Design the upright wall inside our drying cabinet's base. Mains supply and intake air stay behind it; condensate, exhaust and the 12 V board stay in front.

Positions are in mm: x from the centreline, y from the front, z from the bench. The base is 298 wide inside, from a pan at z 9 to a deck at z 131. Deck flanges hang down to z 110 at x ±147.7. Exhaust vents fill both side walls from y 155 to 245. A finned sink ends at y 166, between x -100 and 0.

The wall carries:
- a 60 mm square fan behind, holes 50 apart, blowing onto the sink at x -50, z 82
- a 170 g supply behind, two M3 threads 55 apart about x 100, z 80
- the board in front, holes 70 x 40 about x 75, z 68
- a cable grommet, 14 mm hole, at x 22, z 108

The pan is reachable from below. Our press brake bends at 1 mm inside radius only. 2,000 a year.

The wall has two places to be. At the sides it must pass behind the exhaust vents, which end at y 245. At the fan it must come close to the sink at y 166. So it is folded in plan: a 100 mm wide nose with its face at y 168, a wing slanting back to the left wall, and a step back to a panel at y 250 for supply and board. The slant leaves the air from the sink's left end a way to the vents.

It is 1 mm galvanised sheet, laser cut and bent. The zinc protects it in damp air without paint. Every bend has the 1 mm radius.

Four foot flanges take pressed-in nuts for screws from below. They stop 14.5 mm short of the panel ends, so that 14 mm flanges do not collide in the corners.

The top stands 0.5 mm under the deck. Above z 109 both ends are cut back 4 mm to pass the deck's flanges. A 57 mm hole lets the fan's air through and stays within its 60 mm frame.

CAD program (FreeCAD, mm):

```python
"""Partition."""

import math
import FreeCAD as App
import Part
from FreeCAD import Vector

WIDTH = 300
FOOT_H, DECK_Z = 8, 132
M3_CLEAR = 3.4
M3_CLINCH = 4.2
SHEET_T = 1
BEND = 2 * SHEET_T                      # outside radius
PAN_Z = FOOT_H + SHEET_T
END_FLANGE = 14
DECK_FLANGE = 22
STACK_X, STACK_Z = -50, 82
HOT_L = 100
HOT_FAN = (60, 15, 50)
NOSE_Y, PANEL_Y, WING = 168, 250, 60    # front faces, and the slant of the left wing
PART_Z, PART_NOTCH, PART_SETBACK, PART_HOLE_Y = (PAN_Z + BEND, DECK_Z - DECK_FLANGE - 1, DECK_Z - SHEET_T - 0.5), 4, 14.5, 7.5
PART_X, NOSE_X = WIDTH / 2 - SHEET_T - 0.7, (STACK_X - HOT_L / 2, STACK_X + HOT_L / 2)
PART_LINE = [Vector(x, y + SHEET_T / 2, 0) for x, y in (
    (-PART_X, NOSE_Y + (PART_X + NOSE_X[0]) * math.tan(math.radians(WING))), (NOSE_X[0], NOSE_Y),
    (NOSE_X[1], NOSE_Y), (NOSE_X[1], PANEL_Y), (PART_X, PANEL_Y))]
PART_TURNS, PANEL_L = (0, WING, 90, -90, 0), [(b - a).Length for a, b in zip(PART_LINE, PART_LINE[1:])]
SUPPLY_AT = (100, 80)
SUPPLY_PITCH = 55
BOARD_AT = (75, 68)
BOARD_PITCH = (70, 40)
BUSH_AT, BUSH = (22, 108), (10, 14)
BOARD_HOLES = [(x * BOARD_PITCH[0] / 2, y * BOARD_PITCH[1] / 2) for x in (-1, 1) for y in (-1, 1)]
STANDOFFS = [(BOARD_AT[0] + x, BOARD_AT[1] + z) for x, z in BOARD_HOLES]
SUPPLY_SCREWS = [(SUPPLY_AT[0] + s * SUPPLY_PITCH / 2, SUPPLY_AT[1]) for s in (-1, 1)]


def square(pitch):
    return [(x * pitch / 2, y * pitch / 2) for x in (-1, 1) for y in (-1, 1)]


def direction(angle):
    return Vector(math.cos(math.radians(angle)), math.sin(math.radians(angle)), 0)


def strip(start, heading, runs, t):
    """Bent sheet seen on edge: straight lengths and (angle, inside radius) in turn, along its middle."""
    side = direction(heading + 90) * (t / 2)
    first = Part.LineSegment(start + side, start - side).toShape()
    left, right = [], []
    for run in runs:
        if isinstance(run, tuple):
            angle, inside = run
            radius = math.copysign(inside + t / 2, angle)       # negative for a right turn
            centre = start + direction(heading + 90) * radius
            for edges, r in ((left, radius - t / 2), (right, radius + t / 2)):
                points = [centre - direction(heading + 90 + a) * r for a in (0, angle / 2, angle)]
                edges.append(Part.Arc(*points).toShape())
            heading += angle
            start = centre - direction(heading + 90) * radius
        else:
            end = start + direction(heading) * run
            side = direction(heading + 90) * (t / 2)
            left.append(Part.LineSegment(start + side, end + side).toShape())
            right.append(Part.LineSegment(start - side, end - side).toShape())
            start = end
    side = direction(heading + 90) * (t / 2)
    last = Part.LineSegment(start - side, start + side).toShape()
    return Part.Face(Part.Wire([first] + right + [last] + left[::-1]))


PANELS = [App.Placement((a + b) * 0.5, App.Rotation(Vector(1, 0, 0), b - a)) for a, b in zip(PART_LINE, PART_LINE[1:])]
PART_SCREWS = [panel.multVec(Vector(0, PART_HOLE_Y, PAN_Z)) for panel in PANELS]
FAN_STUDS = [(STACK_X + x, STACK_Z + z) for x, z in square(HOT_FAN[2])]
NOSE_HOLES = [(STACK_X, STACK_Z, HOT_FAN[0] - 3)] + [(*at, 3) for at in FAN_STUDS]
PANEL_HOLES = [(*BUSH_AT, BUSH[1])] + [(*at, M3_CLEAR) for at in SUPPLY_SCREWS] + [(*at, M3_CLINCH) for at in STANDOFFS]


def partition_runs(notch=0):
    """Its four panels and three bends in plan, from the left; notch shortens both ends."""
    lost = [1.5 * SHEET_T * math.tan(math.radians(abs(turn) / 2)) if turn else notch for turn in PART_TURNS]
    return [run for i, length in enumerate(PANEL_L) for run in (length - lost[i] - lost[i + 1], (PART_TURNS[i + 1], SHEET_T))][:-1]


sheets = []
for z0, z1, notch in zip(PART_Z, PART_Z[1:], (0, PART_NOTCH)):      # the notches pass the deck's flanges
    start = PART_LINE[0] + direction(-WING) * notch + Vector(0, 0, z0)
    sheets.append(strip(start, -WING, partition_runs(notch), SHEET_T).extrude(Vector(0, 0, z1 - z0)))

for panel, length in zip(PANELS, PANEL_L):
    half = length / 2 - PART_SETBACK
    profile = strip(Vector(0, PART_Z[0], 0), -90, ((90, SHEET_T), END_FLANGE - BEND), SHEET_T)
    flange = profile.extrude(Vector(0, 0, 2 * half))
    # stand the profile up across the panel, its length along the panel
    upright = App.Placement(Vector(-half, 0, 0), App.Rotation(Vector(1, 1, 1), 120))
    sheets.append(flange.transformed((panel * upright).toMatrix()))

partition = sheets[0].multiFuse(sheets[1:]).removeSplitter()

holes = [Part.makeCylinder(M3_CLINCH / 2, SHEET_T, at) for at in PART_SCREWS]
for y, places in ((NOSE_Y, NOSE_HOLES), (PANEL_Y, PANEL_HOLES)):
    for x, z, d in places:
        holes.append(Part.makeCylinder(d / 2, SHEET_T, Vector(x, y, z), Vector(0, 1, 0)))

result = partition.cut(holes)
Part.show(result)
```
